On a pallet-carrying robot each wheel arm rocks by a few degrees on a shaft that sticks out from the frame. Design that shaft. Datum: the frame's machined pad, outward positive, mm.

- Pad: 90 across, 8 thick, 30 H7 bore, with four 9 mm holes on a 62 circle. M8 screws come through from behind.
- Arm's hub: two bronze bushes, 30 bore with 1 mm chamfers, flanges 46 across, 88 long over both. Its inner face stands 12.3 from the pad.
- The hub needs 0.3 of end play at each end. A separate end plate with one M10 screw retains it.
- Load: 3.0 kN upward, acting up to 125 from the pad because the wheels stand outboard. Double it for shocks. Hard turns add 1.5 kN outward at the floor under the driven wheel, 100 below the axis and 280 along the robot from it.
- The shaft goes in together with its arm, from outside, and must centre itself.
- Years of small swings on the same spot.
- 400 a year.

Since the M8 screws come from behind, the shaft is a stub with a threaded flange, turned in one piece from 42CrMo4 bar sold quenched and tempered.

A 6 mm pilot of 29.96 mm enters the pad's bore and centres it. The flange is 80 mm across and 10 thick, with four M8 threads. A 46 mm shoulder stands 12 mm from the pad, which gives the hub its 0.3 mm of play and meets the bush's flange over its full width.

The journal is 88.6 mm long: the 88 mm hub and 0.3 mm at each end. It is ground, because the bushes rub on one short arc. At the shoulder, with shocks, the upright moment is 6.0 × 113 + 1.5 × 100 = 830 N m. The side force also swings the arm sideways with 1.5 × 280 = 420 N m, which makes √(830² + 420²) = 930 N m in all. On 30 mm that makes 350 MPa, against a yield of about 650.

If the corner between journal and shoulder were sharp, a crack would start there. So this corner has a radius of 0.8 mm, which clears the 1 mm chamfer in the bush's bore. Even so the stress in the corner peaks at about 2.4 times the plain figure: 840 MPa in a shock, at which its skin yields slightly, and 580 MPa in a hard turn without shocks, which is within the yield.

The end has an M10 thread 24 mm deep for the retaining screw. Chamfers of 1 mm lead the pilot and the journal in.

The part in build123d (millimetres):

```python
"""Pivot shaft."""

import math
from functools import cache
from build123d import *

LOW = (Align.CENTER, Align.CENTER, Align.MIN)
PITCH = {3: 0.5, 4: 0.7, 5: 0.8, 6: 1, 8: 1.25, 10: 1.5, 12: 1.75}  # ISO 261 coarse
SLIP = 0.04  # a running or locating fit, off the shaft
LEAD = 1  # lead-in chamfers


def ring(d, count, start=0):
    turns = [math.radians(start + 360 * k / count) for k in range(count)]
    return [(d / 2 * math.cos(a), d / 2 * math.sin(a)) for a in turns]


PIVOT_D = 30
BUSH = (38, 30, 46, 4)  # ISO 2795: outside, length, flange and its thickness
FLOAT = 0.3  # end play at each end of a boss, between the shoulder and the cap of its own shaft
BOSS_L = 80
STUB_FLANGE, STUB_SHOULDER, STUB_PILOT_L, STUB_BOLTS = (80, 10), (46, 12), 6, ring(62, 4, 45)  # each pivot shaft is a stub, flanged to a pad on a long wall
STUB_R = 0.8  # in the corner between journal and shoulder; it clears the chamfer in the bush's bore
PIVOT_THREAD = 10
PIVOT_TAP = 24
PIVOT_DRILL = 30
STUB_L = STUB_SHOULDER[1] + BOSS_L + 2 * (BUSH[3] + FLOAT)


def holes(points, d):
    with Locations(*points):
        Hole(d / 2)


def rod(d, z0, z1, mode=Mode.ADD, at=((0, 0),)):
    with Locations(*[(x, y, min(z0, z1)) for x, y in at]):
        Cylinder(d / 2, abs(z1 - z0), align=LOW, mode=mode)


def half_section(profile):
    """A turned piece's section from (diameter, z) corners, on the plane through its axis."""
    with BuildSketch(Plane.XZ) as section:
        Polygon(*[(d / 2, z) for d, z in profile], align=None)
    return section.sketch


JOURNAL = PIVOT_D - SLIP
STUB_INBOARD = [(JOURNAL - 2 * LEAD, -STUB_PILOT_L), (JOURNAL, LEAD - STUB_PILOT_L), (JOURNAL, 0), (STUB_FLANGE[0] - LEAD, 0), (STUB_FLANGE[0], LEAD / 2)]
STUB_OUTBOARD = [(JOURNAL - 2 * LEAD, STUB_L), (JOURNAL, STUB_L - LEAD), (JOURNAL, STUB_SHOULDER[1]), STUB_SHOULDER, (STUB_SHOULDER[0], STUB_FLANGE[1]),
                 (STUB_FLANGE[0] - LEAD, STUB_FLANGE[1]), (STUB_FLANGE[0], STUB_FLANGE[1] - LEAD / 2)]


@cache
def make_pivot_shaft():  # z = 0 lies on the pad
    with BuildPart() as shaft:
        revolve(half_section([(0, -STUB_PILOT_L), *STUB_INBOARD, *STUB_OUTBOARD[::-1], (0, STUB_L)]), Axis.Z)
        fillet([e for e in shaft.edges().filter_by(GeomType.CIRCLE) if abs(e.radius - JOURNAL / 2) < 0.01 and abs(e.center().Z - STUB_SHOULDER[1]) < 0.01], STUB_R)
        holes(STUB_BOLTS, 8)
        rod(PIVOT_THREAD, STUB_L, STUB_L - PIVOT_TAP, Mode.SUBTRACT)
        rod(PIVOT_THREAD - PITCH[PIVOT_THREAD], STUB_L, STUB_L - PIVOT_DRILL, Mode.SUBTRACT)
    return shaft.part


result = make_pivot_shaft()
```
